Each leg of a welded robot pedestal stands on one of these feet, held to a concrete floor by four M20 anchors. The leg is a 152.4 mm square steel tube with 6.35 mm walls, centred on the foot. On two neighbouring sides a 9.5 mm stiffener runs out 85 mm from the middle of the tube's face. A runaway arm that hits its stop can put 60 kN on one foot, up or down. Anchors must be reachable with a socket beside the tube. The pedestal is painted after assembly, and crews handle it during moves. Four feet a robot make 1,600 a year.

Uplift decides the thickness. Two of the anchors pull 30 kN together, 140 − 76.2 = 64 mm from the tube's face, which is 1.9 kN m across a 360 mm width. Plate of 19.05 mm has a modulus of 21,800 mm³ there, so it sees 88 MPa, even without the stiffeners. S235 is enough, and it welds to the tube without preheating.

The plate is 360 mm square. Holes on a 280 mm square keep a socket clear of tube and stiffeners, and leave 40 mm to each edge. They are 24 mm, so that anchors drilled in concrete need not be exact. The stiffeners end 161 mm from the centre, inside the edge at 180, which leaves room for the weld round their ends.

The outline is laser-cut with 20 mm corners. The cut edges get a 1 mm chamfer, for hands and because paint thins on a sharp edge. There is a 20 mm hole in the middle.

CAD program (build123d, mm):

```python
"""Pedestal sole."""

from collections import namedtuple
from functools import cache
from build123d import *

FLAT_D = 22
SOLE = 360
SOLE_T = 19.05
EDGE_CHAMFER = 1  # round the outline and the middle hole, on both faces


def grid_of(place, dx, dy, z=0):
    return [place * Pos(x, y, z) for x in sorted({-dx / 2, dx / 2}) for y in sorted({-dy / 2, dy / 2})]


def outline(corners):
    """A polygon; a third number at a corner is its radius."""
    with BuildSketch() as sketch:
        Polygon(*[c[:2] for c in corners], align=None)
        for radius in sorted({c[2] for c in corners if len(c) > 2}):
            fillet([sketch.vertices().sort_by_distance(c[:2])[0] for c in corners if c[2:] == (radius,)], radius)
    return sketch.sketch


def rounded(width, height, radius):
    return outline([(sx * width / 2, sy * height / 2, radius) for sx, sy in ((1, 1), (-1, 1), (-1, -1), (1, -1))])


def half_section(corners):
    """The (r, z) outline of a piece that is round about z."""
    return Plane.XZ * outline(corners)


def turned(corners, place=Location()):
    with BuildPart() as part:
        revolve(half_section(corners), Axis.Z)
    return place * part.part


Drilled = namedtuple("Drilled", "place d depth m pitch thread lead reamed flat", defaults=(0, 0, 0, 0, False, False))  # place: on the face or on a cast flat, z out of the metal


def plain(places, d, depth, lead=0, reamed=False):
    return [Drilled(p, d, depth, lead=lead, reamed=reamed) for p in places]


@cache
def drill_shape(d, depth, m, thread, lead):
    mouth = [(m / 2, lead), (m / 2, -thread), (d / 2, -thread)] if m else [(d / 2, lead)]
    return turned([(0, lead), *mouth, (d / 2, -depth), (0, -depth - 0.3 * d)])


def cast_flats(holes):
    """Where a nut or a screw's head bears on a curved skin, the pattern is flattened."""
    flat = turned([(0, 0), (FLAT_D / 2, 0), (FLAT_D / 2 + 6, 1.6), (0, 1.6)])
    return [h.place * flat for group in holes.values() for h in group if h.flat]


def drill(holes):
    """Cuts named groups of holes in the piece that is being built."""
    for flat in cast_flats(holes):
        add(flat, mode=Mode.SUBTRACT)
    add([h.place * drill_shape(h.d, h.depth, h.m, h.thread, h.lead) for group in holes.values() for h in group], mode=Mode.SUBTRACT)


def pierced(sketch, *patterns):
    """A flat outline less round holes, each pattern a diameter and its places."""
    with BuildSketch() as flat:
        add(sketch)
        for d, places in patterns:
            with Locations(*places):
                Circle(d / 2, mode=Mode.SUBTRACT)
    return flat.sketch


def sole_flat():
    return pierced(rounded(SOLE, SOLE, 20), (20, [(0, 0)]))


def sole_holes():
    return {"anchors": plain(grid_of(Location(), SOLE - 80, SOLE - 80, SOLE_T), 24, SOLE_T + 1)}


sketch = sole_flat()
thickness = SOLE_T
holes = sole_holes()
edge = EDGE_CHAMFER

with BuildPart() as part:
    extrude(sketch, thickness)
    if edge:
        chamfer(part.edges().filter_by(Plane.XY), edge)
    if holes:
        drill(holes)

result = part.part
```
